Intermediate shaft of a small spur gearbox. A plastic wheel drives it, and it drives a steel wheel at 5.3 to 1.

Along the shaft, in mm from the front bush's outer face:
- 0 to 3: sintered bush, bore Ø3.
- 3.7 to 8.7: driven steel wheel, module 0.5, 53 teeth, profile shift −0.4, its axis 15.75 away.
- 9.5 to 16.5: the plastic wheel, which must be fixed to the shaft. Its bore can be moulded to any shape.
- 17.3 to 21.3: second sintered bush, bore Ø3.

The bushes sit in separate castings, so allow some end play. Speed is about 1600 rpm under load and 2100 rpm free. Torque is 0.17 N m, and 0.3 N m when the drive jams. The gears run in grease, from −40 to 85 °C. 40,000 shafts a year.

A 5.3 to 1 ratio with 53 teeth gives 10 teeth. So few would be undercut, and a profile shift of +0.4 nearly cures that. It matches the wheel's −0.4, so the centre distance stays 15.75 mm.

In a jam the teeth carry 0.3/0.0025 = 120 N. With a form factor of 0.3 that is 120/(5 × 0.5 × 0.3) = 160 MPa in bending, repeated at speed. So the shaft is 42CrMo4, turned, hobbed and hardened. Teeth and journals are one piece, as a 6.3 mm pinion has no room for a bore and key.

The teeth run on under the plastic wheel, turned down there from 6.3 to 5.8 mm. They form a spline, and the step gives the wheel a shoulder.

The journals are ground to 2.96 mm for the 3 mm bushes. A 4 mm collar in front and a 4 mm neck behind take end thrust, with 0.25 mm of play at each bush.

The model, in CadQuery:

```python
"""First pinion. Z runs along the shaft, with the front bush's outer face at z = 56.5."""

from math import acos, cos, degrees, pi, radians, sin, tan
import cadquery as cq

SECOND = (0.5, 10, 53, 0.4, 0.02)
PINION_ADDENDUM = 0.9
FIRST_WHEEL_Z, FIRST_WHEEL_W, SEAT_DROP = 66, 7, 1
THRUST_Z, END_PLAY = 73.8, 0.25
FIRST_NECK = 4
THRUST_COLLAR = 0.35
MOTOR_Z = 56.5
FIRST_BUSH = (3, 5, 3)
COVER_BUSH = (3, 5, 4)
JOURNAL_PLAY = 0.04


def slope(angle):
    return tan(radians(angle))


def polar(radius, angle):
    return radius * cos(radians(angle)), radius * sin(radians(angle))


def pinion_tip(stage):
    return stage[0] * (stage[1] + 2 * PINION_ADDENDUM + 2 * stage[3])


def pinion_blank(stage, bush, bush_z, seat_z, seat_w, neck):
    """The steps (diameter, from, to) of a pinion shaft: journal, thrust collar, teeth, teeth turned down as the wheel's seat, neck, journal."""
    tip, collar_z = pinion_tip(stage), bush_z + bush[2] + END_PLAY
    sizes = [bush[0] - JOURNAL_PLAY, bush[0] + 1, tip, tip - SEAT_DROP * stage[0], neck, COVER_BUSH[0] - JOURNAL_PLAY]
    ends = [bush_z + 0.4, collar_z, collar_z + THRUST_COLLAR, seat_z, seat_z + seat_w, THRUST_Z - END_PLAY, THRUST_Z + COVER_BUSH[2]]
    return list(zip(sizes, ends, ends[1:]))


FIRST_BLANK = pinion_blank(SECOND, FIRST_BUSH, MOTOR_Z, FIRST_WHEEL_Z, FIRST_WHEEL_W, FIRST_NECK)


def turned(profile):
    """The half section of a round piece about Z, through (radius, z)."""
    return cq.Workplane("XZ").polyline(profile).close()


def gear_outline(module, teeth, shift, thinned, addendum=1.0):
    """Involute teeth of 20 degrees, one of them centred on +X."""
    pitch_r = module * teeth / 2
    base_r, tip_r, root_r = pitch_r * cos(radians(20)), pitch_r + module * (addendum + shift), pitch_r - module * (1.25 - shift)

    def half_angle(r):
        pressure = acos(min(base_r / r, 1))
        thickness = module * (pi / 2 + 2 * shift * slope(20)) - thinned
        return degrees(thickness / 2 / pitch_r + slope(20) - radians(20) - tan(pressure) + pressure)

    foot_r = root_r + 0.25 * module
    radii = [foot_r + (tip_r - foot_r) * k / 4 for k in range(5)]
    outline = cq.Workplane("XY").moveTo(*polar(foot_r, -half_angle(foot_r)))
    for k in range(teeth):
        middle, step = 360 * k / teeth, 360 / teeth
        rising = [polar(r, middle - half_angle(r)) for r in radii]
        falling = [polar(r, middle + half_angle(r)) for r in reversed(radii)]
        outline = (
            outline.spline(rising[1:], includeCurrent=True)
            .threePointArc(polar(tip_r, middle), falling[0])
            .spline(falling[1:], includeCurrent=True)
            .threePointArc(polar(root_r, middle + step / 2), polar(foot_r, middle + step - half_angle(foot_r)))
        )
    return outline.close()


def pinion_outline(stage):
    module, teeth, _, shift, thinned = stage
    return gear_outline(module, teeth, shift, thinned, PINION_ADDENDUM)


stage = SECOND
blank = FIRST_BLANK

(_, front, _), (_, _, rear) = blank[0], blank[-1]
pinion = (
    turned([(0, front), *[(d / 2, z) for d, *ends in blank for z in ends], (0, rear)])
    .revolve(360, (0, 0, 0), (0, 1, 0))
    .faces("<Z or >Z")
    .edges()
    .chamfer(0.3)
)

result = pinion.intersect(pinion_outline(stage).extrude(rear))
```
